- Keeps the rear bearing of a drone's propeller motor from backing out of its seat.
- Datum: the rear face of the motor housing's back wall; forward is positive.
- The wall has a 64 mm opening. Six M5 screws on an 80 mm circle come from behind and pass through it into the bearing carrier.
- The carrier's 55.02 mm seat starts at +1 mm, with a 0.5 mm lead-in. The bearing's outer ring, 55 mm across, has its rear face at +2 mm. Only the ring beyond 50 mm diameter may be touched.
- Turning parts: a 40 mm spacer through the middle, and a 52 mm lock nut whose front face is at -5 mm.
- A sensor cup is added later from behind. It centres on this part with a 92 mm bore, 3 mm deep.
- A 450 N spring holds the ring forward; the part is a stop for pushes on the propeller, up to 500 N.
- 6 a year, down to -75 °C.

The spring does the holding, so this is a light stop that must also centre the sensor cup. I turn it in 6061 from hollow bar, in two chuckings, and drill the screw holes in a jig.

The flange is 4 mm thick, which leaves 1 mm to the turning lock nut. Its 91.96 mm outside gives the cup 0.04 mm of play.

A lip, 54.97 mm across and 2 mm long, passes through the housing's opening and 1 mm into the seat, where it meets the outer ring. The bore is 50.5 mm: the lip touches the outer ring alone, and the spacer turns with 5 mm of room all round. After chamfers the lip's face is about 1.6 mm wide, or 270 mm², so 500 N presses on it with about 2 MPa. Six 5.5 mm holes pass the screws.

The lip also centres the part, as the screws have 0.5 mm of play in their holes. A 0.5 mm chamfer on its front edge would begin at +1.5 mm, where the seat's lead-in ends, and leave no straight length to guide it. So I break that edge by only 0.1 mm, and 0.4 mm of straight lip stands in the seat; the flange lies on the wall and keeps the part square. The lip has 0.05 mm of play in the seat and the cup 0.04 mm on the rim, so the cup sits at most 0.025 + 0.02 = 0.045 mm off the seat's axis. For this, lip and rim are turned in the same chucking. At -75 °C the lip shrinks 0.07 mm more than a steel seat, but the tightened screws keep the part where the lip has set it.

The model, in FreeCAD:

```python
"""Bearing retainer. z runs forward from 6 mm behind the brief's datum, so the wall's rear face is at z = 6."""

import math
import FreeCAD as App
import Part
from FreeCAD import Vector

BACK = (6, 14)  # the housing's back wall
CARRIER_R = 40
BEARING = (35, 55, 10)  # 71907
BEARING_Z = (8, 74)
CARRIER = (64, 92, 20, 93, 59)  # pilot, flange, flange's front, front, boss
SHOULDERS = (40, 50.5)  # on the inner and the outer ring


def sin(angle):
    return math.sin(math.radians(angle))


def cos(angle):
    return math.cos(math.radians(angle))


def turned(*outline):
    """A round piece about z from its half section, as (diameter, z)."""
    points = [Vector(d / 2, 0, z) for d, z in outline]
    section = Part.Face(Part.makePolygon(points + points[:1]))
    return section.revolve(Vector(0, 0, 0), Vector(0, 0, 1), 360)


def shaft_outline(*steps, lead=0.5):
    """(diameter, from, to) of each step along z, as points with a chamfer at both ends and on each outer corner."""
    points = []
    for k, (d, z0, z1) in enumerate(steps):
        points += [(d - 2 * lead, z0), (d, z0 + lead)] if k == 0 or steps[k - 1][0] < d - 2 * lead else [(d, z0)]
        points += [(d, z1 - lead), (d - 2 * lead, z1)] if k == len(steps) - 1 or steps[k + 1][0] < d - 2 * lead else [(d, z1)]
    return points


def bore_outline(*steps, lead=0.5):
    """The same for a bore, with a lead-in at each mouth; it runs back down z."""
    points = [p for d, z0, z1 in steps for p in ((d, z0), (d, z1))]
    for end, way in ((0, 1), (-1, -1)):
        d, z = points[end]
        if d:
            mouth = [(d + 2 * lead, z), (d, z + way * lead)]
            points = mouth + points[1:] if way > 0 else points[:-1] + mouth[::-1]
    return points[::-1]


def circle_of(radius, count, start=0):
    return [(radius * cos(start + 360 * k / count), radius * sin(start + 360 * k / count)) for k in range(count)]


CARRIER_SCREWS = circle_of(CARRIER_R, 6, 30)
RETAINER_Z = 2
RETAINER_STEPS = [(CARRIER[1] - 0.04, RETAINER_Z, BACK[0]), (BEARING[1] - 0.03, BACK[0], BEARING_Z[0])], [(SHOULDERS[1], RETAINER_Z, BEARING_Z[0])]
LIP_EDGE = 0.1  # the lip's front chamfer: only its last 0.5 stands in the straight part of the seat, and centres the retainer


def drilled(piece, *patterns):
    """The piece with holes along z; a pattern is the holes' places, their diameter, and the z from and to."""
    for places, d, z0, z1 in patterns:
        for x, y in places:
            piece = piece.cut(Part.makeCylinder(d / 2, z1 - z0, Vector(x, y, z0)))
    return piece


outside, bore = RETAINER_STEPS
lip, _, front = outside[-1]
blank = turned(*shaft_outline(*outside)[:-2], (lip, front - LIP_EDGE), (lip - 2 * LIP_EDGE, front), *bore_outline(*bore))
result = drilled(blank, (CARRIER_SCREWS, 5.5, RETAINER_Z, BACK[0]))
Part.show(result)
```
